At the front of a small laser module, a ribbed lens has to be held in the beam and turned until the projected line is thinnest, then fixed for good. Distances are forward from the front face of the module's body.

- Body: 8.9 mm in diameter, with a 9.4 mm collar toward its rear. The module slides into a 9.0 mm bore, front end first, until the collar stops it.
- A plain round spigot, 6.45 mm in diameter, stands out 2.9 mm, or up to 3.4 mm after focusing. The piece turns on it.
- Lens: 6.4 mm in diameter, 1.2 mm thick. On its front, within a 5.5 mm circle, ribs stand 0.3 mm proud; they must stay uncovered but safe from fingers and table tops.
- Lens and spigot must never touch.
- Length at most 7 mm.
- 3,000 a year, for office use.

Round, small and closely fitted, the cap is a turned part in free-cutting C360 brass. It is bored from behind in one chucking, so the lens and the spigot share one bore and one axis.

That bore is 6.5 mm: 0.05 mm over the spigot, so the cap turns without rocking much and leaves a film for glue, and 0.1 mm over the lens. Outside it is 8.9 mm like the body, which leaves a 1.2 mm wall. Both ends have 0.3 mm chamfers, and the front one leads the module into its bore.

A lip 2 mm thick stops the lens. Its 5.7 mm window clears the ribs by 0.1 mm all round and leaves a 0.35 mm ledge for the glue. The ribs end 1.7 mm behind the front face, out of reach of a table top and of a finger. A 0.8 mm lip would set them only 0.5 mm back, and a fingertip of 8 mm radius dips 0.5 mm into the window before it is even pressed, and further when it is. To touch them at 1.7 mm, its skin would have to bulge into the window to a radius of (2.85² + 1.7²) / (2 × 1.7) = 3.2 mm.

At 6.8 mm long, the cap puts the back of the lens 3.6 mm ahead of the body, 0.2 mm clear of the spigot at its furthest.

The part in FreeCAD (millimetres):

```python
"""Front cap. Its front face is at z = 0, and z runs back to the body, which it meets at z = CAP_L."""

import FreeCAD as App
import Part
from FreeCAD import Vector

MODULE_D = 8.9
MODULE_EDGE = 0.3
CAP_LIP = 2  # keeps fingertips off the lens's ribs
WINDOW_D = 5.7
CAP_L = 6.8
CAP_BORE = 6.5

cap = Part.makeCylinder(MODULE_D / 2, CAP_L)
rims = [e for e in cap.Edges if isinstance(e.Curve, Part.Circle)]
cap = cap.makeChamfer(MODULE_EDGE, rims)

window = Part.makeCylinder(WINDOW_D / 2, CAP_L)
bore = Part.makeCylinder(CAP_BORE / 2, CAP_L - CAP_LIP, Vector(0, 0, CAP_LIP))
cap = cap.cut(window).cut(bore)

result = cap
Part.show(result)
```
